Gas passes from the first head of a diaphragm pump to the second through one pipe above the pump.

- Both ends plug into push-in fittings for 8 mm tube, facing up. The tube's ends seat at the same height, 206.1 mm apart, and the fittings cover the lowest 14 mm.
- Between them stand the pump's heads. Measured from the seats, they rise 48 mm, and they extend 90 mm to either side of the middle. Keep 5 mm away from them.
- The space above is free.
- Both fittings belong to the same pump, so the ends do not move against each other. The whole pump shakes at 23 Hz.
- Clean, dry gas below atmospheric pressure; 1 bar acts from outside.
- The pipe comes off for service every few years. 300 a year.

Since the two ends never move against each other, a rigid tube can do the job, and it keeps its distance from the heads without clips. I choose 304 stainless tube, 8 mm outside with a 1 mm wall, bent twice into a plain U. The outside pressure of 1 bar is no load for that wall.

The legs rise 66 mm to the centre line of the crosspiece, whose underside is then 14 mm above the heads. The bend radius is 24 mm, three times the tube's diameter. It passes the heads' upper corners with about 7.5 mm to spare, whereas a 40 mm radius would cut the corner to about 1 mm.

Below each bend 42 mm stays straight: 14 mm for the fitting and 28 mm to hold while pulling the tube out. Both bends lie in one plane and the legs are equal, so it fits either way round.

The model, in CadQuery:

```python
"""Transfer tube."""

from math import hypot
import cadquery as cq

CASE_L = 120
ROD_Y = 5.5
HEAD_T = 14
LID_T = 16
VALVE_Y = 14.5
EXIT_Y = VALVE_Y + 3.5  # from the first head's axis to its outlet, 3.5 beyond its valve
TUBE = 8
TUBE_WALL = 1
TUBE_R = 24
TUBE_RISE = 66
ELBOW_Z = 13
ELBOW_X = CASE_L / 2 + HEAD_T + LID_T + ELBOW_Z
TUBE_SPAN = hypot(2 * ELBOW_X, 2 * ROD_Y + VALVE_Y - EXIT_Y)
path = (
    cq.Workplane("XZ")
    .moveTo(0, 0)
    .lineTo(0, TUBE_RISE - TUBE_R)
    .tangentArcPoint((TUBE_R, TUBE_R))
    .lineTo(TUBE_SPAN - TUBE_R, TUBE_RISE)
    .tangentArcPoint((TUBE_R, -TUBE_R))
    .lineTo(TUBE_SPAN, 0)
    .wire()
)

result = (
    cq.Workplane("XY")
    .circle(TUBE / 2)
    .circle(TUBE / 2 - TUBE_WALL)
    .sweep(path)
)
```
